This piece joins the fixed base of a three-axis test table to the bearing and motor of its upright axis. Heights are above the floor.

- Base: face at 300, 1,080 mm across, with a 972 mm bore 14 deep and 18 M12 threads on a 1,044 mm circle.
- Bearing: outer ring 525 mm across, seated at 347.5, held from above by 48 M8 screws on a 505 mm circle. Its neck, 486 mm across, hangs down to 326.
- Motor: stator 944 mm across, standing at 382, with 16 M12 tie screws on a 920 mm circle. Its 14 mm lead passes down at radius 428.
- The rotor and its screws turn above 392, inside 827 mm.
- Two opposite encoder brackets hang at 305, each from two M6 screws 30 apart, 282 mm from the axis.

It carries 22 kN and 2,600 N m, indoors. The axis must hold 3 arcsec. We need six a year.

The bearing's seat decides the accuracy, so I want a stiff, quiet body that grows with the bearing's steel: cast iron. Six a year suits sand casting, and the ring shape draws without a core.

A 20 mm deck joins two thick rims, with six ribs below. The inner rim is 42.5 mm deep under the bearing, which leaves room for 30 mm of M8 thread. Its 488 mm bore clears the neck.

The bearing's 525 mm pilot and its mounting face are ground in one holding, so they are square to each other. The spigot into the base is 0.4 mm smaller than its bore; the housing is trued with a dial before its screws are tightened.

The outer flange is 28 mm thick. Peak torque puts only 2,600 / 0.522 / 18 = 280 N on each M12 screw. A recess 3 mm deep centres the stator. Four 8 mm holes drain the deck.

The part in FreeCAD (millimetres):

```python
"""Azimuth housing."""

import math
import FreeCAD as App
import Part
from FreeCAD import Vector

STOCK = 4                           # left on cast faces that are machined
DRUM_R, DRUM_H = 540, 300
BASE_PILOT_R = 486
BOLT_RING_Z, STEP_R, STEP_Z = 328, 504, 385
BOLT_RING_R, BOLT_RING_COUNT, BOLT_RING_START = 522, 18, -6
BAND_R = 472
BAND_Z0 = 382
LOCK_RING_SEAM = 44
AZ_NECK_R = 243
AZ_OUTER_R = 262.5
AZ_OUTER_Z0 = 347.5
AZ_OUTER_BOLT_R = 252.5
AZ_BEARING_BOLTS = 48
AZ_RIM_Z0, AZ_RIM_Z1, AZ_LAND_Z = 305, 345, 357     # inner rim of the housing
AZ_STATOR_BOLT_R = 460
AZ_TIES = 16
THREAD_PITCH = {3: 0.5, 4: 0.7, 5: 0.8, 6: 1.0, 8: 1.25, 10: 1.5, 12: 1.75, 16: 2.0, 20: 2.5}
TAP_DRILL = {3: 2.5, 4: 3.3, 5: 4.2, 6: 5.0, 8: 6.8, 10: 8.5, 12: 10.2, 16: 14.0, 20: 17.5}
CLEARANCE = {3: 3.4, 4: 4.5, 5: 5.5, 6: 6.6, 8: 9.0, 10: 11.0, 12: 13.5, 16: 17.5}
POINT = 0.18                        # length of a 140 degree drill's point, in diameters
WIDE_PLAY = 0.2
CAST_BREAK = 1                      # chamfers on the cut edges of castings that a hand meets
UP = Vector(0, 0, 1)
DOWN = Vector(0, 0, -1)
BOTH = (1, -1)


def polar(radius, angle, z=0.0):
    return Vector(radius * math.cos(math.radians(angle)), radius * math.sin(math.radians(angle)), z)


def circle_of(radius, count, z=0.0, start=0.0):
    return [polar(radius, start + 360 * k / count, z) for k in range(count)]


def row(pitch, count):
    return [pitch * (k - (count - 1) / 2) for k in range(count)]


def corners(points):
    """An outline as (start, middle, end) of each corner. A point's third number rounds it."""
    out = []
    for k, (x, z, *size) in enumerate(points):
        p = Vector(x, 0, z)
        if not size:
            out.append((p, None, p))
            continue
        a, b = ((Vector(points[i][0], 0, points[i][1]) - p).normalize() for i in (k - 1, (k + 1) % len(points)))
        half = a.getAngle(b) / 2
        back = size[0] / math.tan(half)
        middle = p + (a + b).normalize() * (size[0] * (1 / math.sin(half) - 1))
        out.append((p + a * back, middle, p + b * back))
    return out


def section(points):
    """The face inside an outline."""
    edges, bends = [], corners(points)
    for (start, middle, end), (following, _, _) in zip(bends, bends[1:] + bends[:1]):
        if middle is not None:
            edges.append(Part.Arc(start, middle, end).toShape())
        edges.append(Part.LineSegment(end, following).toShape())
    return Part.Face(Part.Wire(edges))


def spin(profile):
    """Revolves (radius, z) points about z."""
    solid = section(profile).revolve(Vector(0, 0, 0), UP, 360)
    if solid.Volume < 0:
        solid.reverse()
    return solid


def break_rim(radius, z, sink):
    """Breaks the outer edge of a casting's machined face; sink is the way into the metal along z."""
    return spin([(radius - CAST_BREAK, z), (radius + CAST_BREAK, z), (radius + CAST_BREAK, z + 2 * sink * CAST_BREAK)])


def drill(points, along, profile):
    """Cutters for like holes: where they start, which way they go, and their (radius, depth) profile."""
    cutter = spin(profile)
    turn = App.Rotation(UP, along)
    return [cutter.transformed(App.Placement(p, turn).toMatrix()) for p in points]


def plain(points, along, d, depth):
    return drill(points, along, [(0, 0), (d / 2, 0), (d / 2, depth), (0, depth)])


def clear(points, along, size, depth):
    return plain(points, along, CLEARANCE[size], depth)


def tapped(points, along, size, depth):
    """Blind tapped holes. Threads are drawn at the major diameter."""
    bore = TAP_DRILL[size]
    drilled = depth + 2 * THREAD_PITCH[size]        # depth at the drill's full diameter
    return drill(points, along, [(0, 0), (size / 2, 0), (size / 2, depth), (bore / 2, depth), (bore / 2, drilled),
                                 (0, drilled + POINT * bore)])


AZ_DECK_Z0, AZ_PILOT_Z, AZ_LAND_R = AZ_RIM_Z1 - 20, DRUM_H - 10, AZ_OUTER_R + 16
AZ_BRACKET_BOLTS = [(282, y, AZ_RIM_Z0) for y in row(30, 2)]
AZ_LEAD_R, AZ_LEAD_ANGLE = 428, 20
AZ_RIMS = [(DRUM_R - 0.5, DRUM_H, 1), (DRUM_R, BOLT_RING_Z, -1), (STEP_R, STEP_Z, -1)]   # the outer edges that are broken
AZ_HOUSING_HOLES = {
    "drains": plain(circle_of(350, 4, AZ_RIM_Z1, 45), DOWN, 8, AZ_RIM_Z1 - AZ_DECK_Z0),
    "bolt ring": clear(circle_of(BOLT_RING_R, BOLT_RING_COUNT, BOLT_RING_Z, BOLT_RING_START), DOWN, 12, BOLT_RING_Z - DRUM_H),
    "stator": tapped(circle_of(AZ_STATOR_BOLT_R, AZ_TIES, BAND_Z0, LOCK_RING_SEAM + 180 / AZ_TIES), DOWN, 12, 26),
    "bearing": tapped(circle_of(AZ_OUTER_BOLT_R, AZ_BEARING_BOLTS, AZ_OUTER_Z0), DOWN, 8, 30),
    "motor lead": plain([polar(AZ_LEAD_R, AZ_LEAD_ANGLE, AZ_RIM_Z1)], DOWN, 22, AZ_RIM_Z1 - AZ_DECK_Z0),
    "bracket": tapped([Vector(s * x, y, z) for s in BOTH for x, y, z in AZ_BRACKET_BOLTS], UP, 6, 14)}


def azimuth_housing_casting():
    low, inner = AZ_PILOT_Z - STOCK, AZ_NECK_R - STOCK
    casting = spin([
        (inner + 1, AZ_RIM_Z0 - STOCK), (296, AZ_RIM_Z0 - STOCK), (298, AZ_DECK_Z0, 8), (448, AZ_DECK_Z0, 8), (450, low), (BASE_PILOT_R + STOCK, low),
        (BASE_PILOT_R + STOCK + 1, DRUM_H - STOCK), (DRUM_R - 0.6, DRUM_H - STOCK), (DRUM_R, AZ_DECK_Z0), (DRUM_R - 0.2, BOLT_RING_Z + STOCK), (STEP_R + 1.2, BOLT_RING_Z + STOCK),
        (STEP_R, STEP_Z + STOCK), (447, STEP_Z + STOCK), (445, AZ_RIM_Z1, 5), (AZ_LAND_R, AZ_RIM_Z1, 5), (AZ_LAND_R - 2, AZ_LAND_Z + STOCK),
        (inner + 1, AZ_LAND_Z + STOCK), (inner, AZ_DECK_Z0)])
    outline = [(-9, AZ_DECK_Z0 + 2), (-8, AZ_RIM_Z0 + 1), (8, AZ_RIM_Z0 + 1), (9, AZ_DECK_Z0 + 2)]
    points = [Vector(290, y, z) for y, z in outline]
    rib = Part.Face(Part.makePolygon(points + points[:1])).extrude(Vector(460 - 290, 0, 0))
    ribs = [rib.rotated(Vector(0, 0, 0), UP, 60 * k) for k in range(6)]
    return casting.multiFuse(ribs).removeSplitter()


pilot = BASE_PILOT_R - WIDE_PLAY
housing = azimuth_housing_casting()
housing = housing.cut(spin([
    (440, AZ_PILOT_Z), (pilot - 1, AZ_PILOT_Z), (pilot, AZ_PILOT_Z + 1), (pilot, DRUM_H), (DRUM_R + 5, DRUM_H),
    (DRUM_R + 5, AZ_PILOT_Z - 8), (440, AZ_PILOT_Z - 8)]))
housing = housing.cut(Part.makeCylinder(300, STOCK, Vector(0, 0, AZ_RIM_Z0 - STOCK)))
housing = housing.cut(spin([
    (430, BAND_Z0), (BAND_R, BAND_Z0), (BAND_R, STEP_Z), (STEP_R, STEP_Z), (STEP_R, BOLT_RING_Z), (DRUM_R + 5, BOLT_RING_Z),
    (DRUM_R + 5, STEP_Z + 8), (430, STEP_Z + 8)]))
housing = housing.cut(spin([
    (0, AZ_RIM_Z0), (AZ_NECK_R + 1, AZ_RIM_Z0), (AZ_NECK_R + 1, AZ_OUTER_Z0), (AZ_OUTER_R, AZ_OUTER_Z0), (AZ_OUTER_R, AZ_LAND_Z - 1),
    (AZ_OUTER_R + 1, AZ_LAND_Z), (AZ_LAND_R, AZ_LAND_Z), (AZ_LAND_R, STEP_Z), (0, STEP_Z)]))
for rim in AZ_RIMS:
    housing = housing.cut(break_rim(*rim))
for cutters in AZ_HOUSING_HOLES.values():
    housing = housing.cut(cutters)

result = housing
Part.show(result)
```
